If a robot's elbow overruns its range, a cast horn on one arm strikes a stop on the other, and an elastic piece between them must bear 45 kN and take up 450 J. It is fixed to a flat face with room for 47 mm across, which has an M6 thread, 13 mm deep, in its middle; at first touch the horn's face lies parallel to this one, 50 mm away. The place is dusty and sometimes oily, there is one such piece for each direction, and 400 are needed a year.

Energy needs both stroke and force, so I use a plain cylinder of hard polyurethane, TPU of 60 Shore D, which gives by a third at 30 MPa. It is turned and drilled from rod, so no mould is needed.

The length is the 50 mm between the faces. At 45 mm diameter, less an 11 mm bore, the section is 1,495 mm² and bears 1,495 × 30 = 45 kN. It then has closed by about 17 mm. Taking up 450 J on that stroke needs a mean force of 27 kN, which is to be tested.

One M6 screw holds it. Its head sits on a 10 mm thick foot at the bottom of the bore and reaches 16 mm above the seat. The crushed buffer is still 33 mm long, so the horn cannot hit the screw.

CAD program (FreeCAD, mm):

```python
"""A3 buffer."""

import FreeCAD as App
import Part
from FreeCAD import Vector

EDGE = 0.5  # lead-in chamfer
CLEAR = {3: 3.4, 4: 4.5, 5: 5.5, 6: 6.6, 8: 9, 10: 11, 12: 13.5, 16: 17.5}
SINK = {4: 8, 5: 10, 6: 11, 8: 15, 10: 18, 12: 20, 16: 26}
A3_BUFFER = (45, 50)  # diameter, length
BUFFER_FOOT = 10

d, length = A3_BUFFER
outer = d / 2
clear = CLEAR[6] / 2
sink = SINK[6] / 2

# Half section: radius and z, up the outside and back down the bore
points = [
    (clear + EDGE, 0),
    (outer - EDGE, 0),
    (outer, EDGE),
    (outer, length - EDGE),
    (outer - EDGE, length),
    (sink + EDGE, length),
    (sink, length - EDGE),
    (sink, BUFFER_FOOT),
    (clear, BUFFER_FOOT),
    (clear, EDGE),
]
outline = Part.makePolygon([Vector(r, 0, z) for r, z in points + points[:1]])
buffer = Part.Face(outline).revolve(Vector(0, 0, 0), Vector(0, 0, 1), 360)

result = buffer
Part.show(result)
```
